Lower half of a rotor cage for a 0.44 kg indoor drone, which also stands on it. Datum: the rotor's axis at floor level, mm.

A glass-fibre hoop, 1.5 square and 192 across outside, forms the rim, its middle at height 33. The upper cage comes down on it with eight feet, spaced 45 degrees, the first 22.5 degrees from the line to the body. Each foot rests at height 35.8. It has a heel inside the hoop, from radius 93.15, and outside it a springy tongue 2.6 wide, with its outer face at radius 97.45. The tongue's 0.5 barb hooks outward at height 30.05.

The chassis has a flat underside at height 35, radius 97.8 toward the body. Seen facing away from the body, it has a 1.6 hole for a 2 mm screw 6.5 to the left and a 2.3 hole, 4.8 deep, 6.5 to the right.

The blades sweep radius 76 at height 34, and the propeller's screws reach down to 29.5. The rim takes 29 N in a collision. Air must pass freely. Make 8,000 a year.

The basket must hold the hoop, let the air through and give without breaking, so it is a net of thin rods in PA6-GF30. It is injection moulded with the hoop laid in the mould, which saves nine separate joints, at the eight nodes and the pad.

Eight spokes run from a 9 mm hub along the floor and then up to the rim. They are 1.3 mm wide and 2.5 mm deep: narrow to the air, deep against bending. A 100 mm ring ties them where they leave the floor and gives the drone a broad stance.

Each spoke ends in a node, 5 mm wide and 5.6 mm high, moulded round the hoop. A slot of 2.8 x 4.4 mm goes through it for the foot; the hoop crosses the slot and is gripped for 1.1 mm on either side. The barb hooks under the node, and the slot's mouth is chamfered to lead the foot in.

A ninth spoke runs to a 3.6 mm thick pad under the chassis, with a screw hole and a peg, so the cage can't turn about its screw.

The model, in CadQuery:

```python
"""Basket."""

import math
import cadquery as cq

ROTOR_XY = 96
DRAFT = 1
CLEAR_D = 2.3
SPOKES, FIRST_SPOKE = 8, 22.5
BASKET_SPOKE_W = 1.3
SPOKE_H = 2.5
SPOKE_BEND = 4
RING_D = 1.2
RIM_T, RIM_EDGE = 1.5, 0.2  # the hoop is as high as the wall of its tube is thick
RIM_R, RIM_Z = ROTOR_XY - RIM_T / 2, 33  # neighbouring rims bear on each other
FLOOR_RING_R, FLOOR_RING_Z = 50, SPOKE_H / 2 + 0.1
BASKET_HUB_D, BASKET_HUB_H = 9, 2.7
NODE_IN, NODE_OUT, NODE_W, NODE_H = 92.1, 98.5, 5, 5.6
NODE_TOP, NODE_BOTTOM = RIM_Z + NODE_H / 2, RIM_Z - NODE_H / 2
SLOT_IN, SLOT_OUT, SLOT_W, SLOT_LEAD_IN = 93.1, 97.5, 2.8, 0.4  # the snap inside each node, which the hoop crosses
BASKET_SPOKE = [(3, FLOOR_RING_Z), (53, FLOOR_RING_Z), (91.1, 27), (92.3, RIM_Z)]
BASKET_STAY = [(3, FLOOR_RING_Z), (53, FLOOR_RING_Z), (84, 21), (90.6, RIM_Z + 0.5)]
PAD_R, PAD_Y, PAD_W, PAD_T, PEG_D, PEG_H = 97.8, 6.5, 5.6, 3.6, 2.2, 2.5  # the basket's seat under the chassis, its screw outside the hoop
PAD_NOSE_R, PAD_NOSE_W = 89.2, 3  # where the stay ends
BELLY_Z = 35


def post(d, z0, z1, draft=DRAFT):
    """A round boss or core pin that is d across at its free end z1 and widens toward its root z0."""
    root = d / 2 + abs(z1 - z0) * math.tan(math.radians(draft))
    cone = cq.Solid.makeCone(root, d / 2, abs(z1 - z0), cq.Vector(0, 0, z0), cq.Vector(0, 0, z1 - z0))
    return cq.Workplane(obj=cone)


def spoke(points, width):
    """An oval rod along a bent line in the xz plane."""
    path = cq.Wire.makePolygon([cq.Vector(r, 0, z) for r, z in points]).fillet(SPOKE_BEND)
    r, z = points[0]
    return (
        cq.Workplane("YZ", origin=(r, 0, z))
        .ellipse(width / 2, SPOKE_H / 2)
        .sweep(path, transition="transformed")
    )


def rounded_rect(length, width, radius):
    return cq.Sketch().rect(length, width).vertices().fillet(radius)


def make_rim_hoop():
    """At its height in the basket."""
    section = rounded_rect(RIM_T, RIM_T, RIM_EDGE).moved(cq.Location(cq.Vector(RIM_R, RIM_Z, 0)))
    return cq.Workplane("XZ").placeSketch(section).revolve(360, (0, 0, 0), (0, 1, 0))


node = cq.Workplane("XY").placeSketch(*[
    rounded_rect(NODE_OUT - NODE_IN - shrink, NODE_W - shrink, 0.8)
    .moved(cq.Location(cq.Vector((NODE_IN + NODE_OUT) / 2, 0, z)))
    for z, shrink in ((NODE_BOTTOM, 0.15), (RIM_Z, 0), (NODE_TOP, 0.15))
]).loft(ruled=True)

pad_levels = ((BELLY_Z - PAD_T, 0.1), (RIM_Z, 0), (BELLY_Z, 0.1))
pad = cq.Workplane("XY").placeSketch(*[
    rounded_rect(PAD_W + 2 - shrink, 2 * PAD_Y + PAD_W - shrink, 2.4)
    .moved(cq.Location(cq.Vector(-PAD_R + 1, 0, z)))
    for z, shrink in pad_levels
]).loft(ruled=True)
pad_nose = cq.Workplane("XY").placeSketch(*[
    cq.Sketch().rect(PAD_R - PAD_NOSE_R - shrink, PAD_NOSE_W - shrink)
    .moved(cq.Location(cq.Vector(-(PAD_R + PAD_NOSE_R) / 2, 0, z)))
    for z, shrink in pad_levels
]).loft(ruled=True)
pad = pad.union(pad_nose)

basket = (
    cq.Workplane("XZ")
    .moveTo(FLOOR_RING_R, FLOOR_RING_Z)
    .circle(RING_D / 2)
    .revolve(360, (0, 0, 0), (0, 1, 0))
)
arm = spoke(BASKET_SPOKE, BASKET_SPOKE_W).union(node)
for i in range(SPOKES):
    basket = basket.union(arm.rotate((0, 0, 0), (0, 0, 1), FIRST_SPOKE + i * 360 / SPOKES))
basket = basket.union(spoke(BASKET_STAY, BASKET_SPOKE_W).rotate((0, 0, 0), (0, 0, 1), 180))

hub = BASKET_HUB_D / 2
basket = basket.union(
    cq.Workplane("XZ")
    .polyline([
        (0, 0),
        (hub - 0.2, 0),
        (hub, FLOOR_RING_Z),
        (hub - 0.3, BASKET_HUB_H),
        (hub / 2, BASKET_HUB_H + 0.5),
        (0, BASKET_HUB_H + 0.5),
    ])
    .close()
    .revolve(360, (0, 0, 0), (0, 1, 0))
)

basket = basket.union(pad)
basket = basket.union(post(PEG_D - 0.1, BELLY_Z, BELLY_Z + PEG_H).translate((-PAD_R, -PAD_Y, 0)))
basket = basket.cut(
    cq.Workplane("XY", origin=(-PAD_R, PAD_Y, BELLY_Z)).circle(CLEAR_D / 2).extrude(-(PAD_T + 0.1))
)

basket = basket.cut(
    cq.Workplane("XY", origin=(0, 0, RIM_Z))
    .polarArray((SLOT_IN + SLOT_OUT) / 2, FIRST_SPOKE, 360, SPOKES)
    .rect(SLOT_OUT - SLOT_IN, SLOT_W)
    .extrude(NODE_H / 2, both=True)
)
node_tops = [face for face in basket.faces("+Z").vals() if abs(face.Center().z - NODE_TOP) < 0.01]
mouths = [wire for face in node_tops for wire in face.innerWires()]
basket = basket.newObject([edge for wire in mouths for edge in wire.Edges()]).chamfer(SLOT_LEAD_IN)
basket = basket.cut(make_rim_hoop())

result = basket
```
